Three thin leads pass up from a softly hung camera into an aircraft's body through a 20 mm hole, which has to be shut against rain and dust on 100 aircraft a year. From the hole's centre, two 1.4 mm leads stand 1.2 mm to either side and a third stands 6 mm to one side and 6 mm aft; their plugs, 7.8 x 3 x 1.8 mm, are already fitted. The seal lies on the flat surface above the hole, where the heads of the camera's rubber mounts leave a circle of 14 mm radius free, and it must not pass vibration to the leads.

A plug of 3 x 1.8 mm won't go through a hole that fits a 1.4 mm lead, so the leads have to be laid in from the side. The seal is a disc of closed-cell foam with two slits, laser-cut from 2 mm sheet. The foam is soft enough to open at the slits and to leave the leads free to move a little.

At 26 mm diameter the disc laps the hole by 3 mm all round for glue and stays 1 mm inside the free circle. Each lead has its own 1.5 mm hole. Both slits are 0.3 mm wide and run out to the same side, so all three leads go in from one direction. The glue that fixes the disc also shuts the slits.

One slot for the central pair would be simpler to cut, but it wouldn't keep out rain and dust: the two leads stand 2.4 mm apart, which would leave an open gap of 1 x 1.5 mm between them. Two holes, 1.2 mm to either side of the centre, put 0.9 mm of foam there instead. The central slit runs through the nearer hole to the farther one, so both leads go in through the one slit.

The model, in CadQuery:

```python
"""Well seal. Closes the gimbal's well round its three leads, which are laid in through two slits; its glue shuts them"""

import cadquery as cq

FOAM_T = 2
LEAD_HOLE = 1.5
SLIT_W = 0.3
WELL_WAY = 20
PAN_LEAD = (-6, 6)
SLIP_LEADS = [(-1.2, 0), (1.2, 0)]  # the central pair

seal = (
    cq.Workplane("XY")
    .circle((WELL_WAY + 6) / 2)
    .pushPoints([*SLIP_LEADS, PAN_LEAD])
    .circle(LEAD_HOLE / 2)
    .extrude(FOAM_T)
)
for x, y in (SLIP_LEADS[1], PAN_LEAD):  # the central slit runs through the nearer hole to the farther one
    slit = cq.Workplane("XY").box(x + WELL_WAY, SLIT_W, FOAM_T, centered=(False, True, False))
    seal = seal.cut(slit.translate((-WELL_WAY, y, 0)))

result = seal
```
